Between bouts, a robot's battery is changed through the floor of its chassis. This part closes that opening. Positions are from the battery's middle, x along its length.

- Base plate: 5 mm thick; the opening is cut to suit. The underside passes close over floor steps, so nothing may stand out.
- Battery and foam fill 164 x 65 mm and must pass straight down. The 830 g pack rests on this part and pounds it when the robot lands.
- A plastic box stands round the battery on the base plate; its ends are 12 mm thick. Four M5 inserts in these ends, 8 mm long, at x = ±88, y = ±23, start at the base plate's top face.
- The battery's plug, 21 mm wide, lies at x = 117, y = 20 to 34. Fingers must reach it.
- Slanting walls stand on the base plate. The inner face of one runs from x = 100 at y = -32.5 to x = 165 at y = 32.5; the other mirrors it at negative x.

One a year will do.

One opening has to serve both battery and plug, so the hatch is longer than the battery: from x = -96 to 142, and 65 mm wide. A plain rectangle would run under the slanting wall near the plug. I cut that corner off at 45° by 48 mm, which leaves about 4 mm of base plate inside the wall.

It is 5 mm 6061-T6, the base plate's own thickness, so it lies flush. A laser cuts the outline 0.3 mm smaller than the opening on every side, with rounded corners, so it drops in without force.

The four screw holes are drilled and countersunk in a jig. The M5 heads sink in level with the underside, and a 12 mm screw then reaches 7 mm into its 8 mm insert. The long end beyond the last screws carries no battery, only covers the plug.

The part in OpenSCAD (millimetres):

```openscad
// Battery hatch. Lies flush in the base plate, and is screwed to the box's ends. Its countersinks face the floor, at z = 0.

$fn = 96;
eps = 0.01;

TAB_PLAY = 0.3;
CLEAR = 5.5;  // M5
SINK_D = 11.2;  // ISO 10642 M5 head
BASE_T = 5;
BATTERY = [158, 59, 44];
PAD_ROOM = 3;
BOX_L = BATTERY[0] + 2 * PAD_ROOM;
BOX_W = BATTERY[1] + 2 * PAD_ROOM;
BOX_END = 12;
HATCH_X = [-96, 142];
HATCH_CUT = 48;
HATCH_SCREW_SPAN = 46;
HATCH_R = 3;

function corners(dx, dy) = [for (x = [1, -1], y = [1, -1]) [x * dx / 2, y * dy / 2]];

HATCH_SCREWS = corners(BOX_L + BOX_END, HATCH_SCREW_SPAN);

// About the battery's middle; it reaches on past the box, under the battery's plug.
module hatch_outline(play = 0) {
    offset(r = HATCH_R - play)
        offset(delta = -HATCH_R)
            polygon([
                [HATCH_X[0], -BOX_W / 2],
                [HATCH_X[1] - HATCH_CUT, -BOX_W / 2],
                [HATCH_X[1], -BOX_W / 2 + HATCH_CUT],
                [HATCH_X[1], BOX_W / 2],
                [HATCH_X[0], BOX_W / 2]
            ]);
}

// Opens downwards, with its 90 degree countersink at z = 0.
module countersunk_hole() {
    translate([0, 0, -eps]) {
        cylinder(h = BASE_T + 2 * eps, d = CLEAR);
        cylinder(h = (SINK_D - CLEAR) / 2 + eps, r1 = SINK_D / 2 + eps, r2 = CLEAR / 2);
    }
}

difference() {
    linear_extrude(BASE_T) hatch_outline(TAB_PLAY);
    for (p = HATCH_SCREWS)
        translate(p) countersunk_hole();
}
```
